A 14 kg battery, 320 by 140 mm at its base, stands in a steel tray on a driverless forklift and needs a soft layer under it against rattling and scuffing. The tray is held by four M6 button-head screws whose heads, 10.5 mm across and 3.3 mm high, stand up from its floor 96 mm either side of the battery's centre and 50 mm ahead of and behind it, and the battery must not touch them. The tray's floor is 380 mm long and 147 mm wide between its lips; the truck works indoors at 0 to 50 °C, and 200 are needed a year.

The screw heads set the thickness: at 4 mm the battery's base stays 0.7 mm above them. The battery presses with only 137 N over some 40,000 mm², about 3 kPa, so solid rubber hardly gives and the gap remains.

The mat is die cut from EPDM sheet, which grips both battery and tray and stands the temperature range. It measures 312 by 132 mm, 4 mm inside the battery's edge all round, so it does not show or catch when the battery is lowered in. Four 14 mm holes clear the heads by almost 2 mm all round, enough for laying it in by hand. The corners are rounded to 5 mm.

CAD program (build123d, mm):

```python
"""Battery mat. The origin is 140 mm behind the battery's centre, level with the mat's underside; the truck's front is towards -y."""

from build123d import *

X, Y, Z = Vector(1, 0, 0), Vector(0, 1, 0), Vector(0, 0, 1)
SIDES = (-1, 1)
CUT = Mode.SUBTRACT
LEG_X = 96
TRAY_SCREWS_Y = (-190, -90)
BATTERY = (320, 140, 210)
BATTERY_Y = -140
MAT = 4


def on(at, way=Z, across=None):
    """A place whose z axis points along way."""
    return Location(Plane(at, across or (Y if abs(Vector(way).normalized().X) > 0.9 else X), way))


def oblong(width, height, radius=0, centre=(0, 0)):
    return [(centre[0] + s * width / 2, centre[1] + t * height / 2, radius) for s, t in ((-1, -1), (1, -1), (1, 1), (-1, 1))]


def level(z):
    return Plane.XY.offset(z)


def sketch(plane, corners):
    """A closed outline; a third number rounds that corner."""
    with BuildSketch(plane) as outline:
        Polygon(*[c[:2] for c in corners], align=None)
        for u, v, radius in (c for c in corners if len(c) > 2 and c[2]):
            fillet(outline.vertices().sort_by_distance((u, v, 0))[0], radius)
    return outline.sketch


def plate(plane, corners, thickness, mode=Mode.ADD):
    extrude(sketch(plane, corners), thickness, dir=plane.z_dir, mode=mode)


def rods(points, way, diameter, length, mode=Mode.ADD):
    with Locations(*[on(p, way) for p in points]):
        Cylinder(diameter / 2, length, align=(Align.CENTER, Align.CENTER, Align.MIN), mode=mode)


def drill(points, way, diameter, depth):
    rods(points, way, diameter, depth, CUT)


with BuildPart() as mat:
    plate(level(0), oblong(BATTERY[0] - 8, BATTERY[1] - 8, 5, (0, BATTERY_Y)), MAT)
    drill([(s * LEG_X, y, 0) for s in SIDES for y in TRAY_SCREWS_Y], Z, 14, MAT)

result = mat.part
```
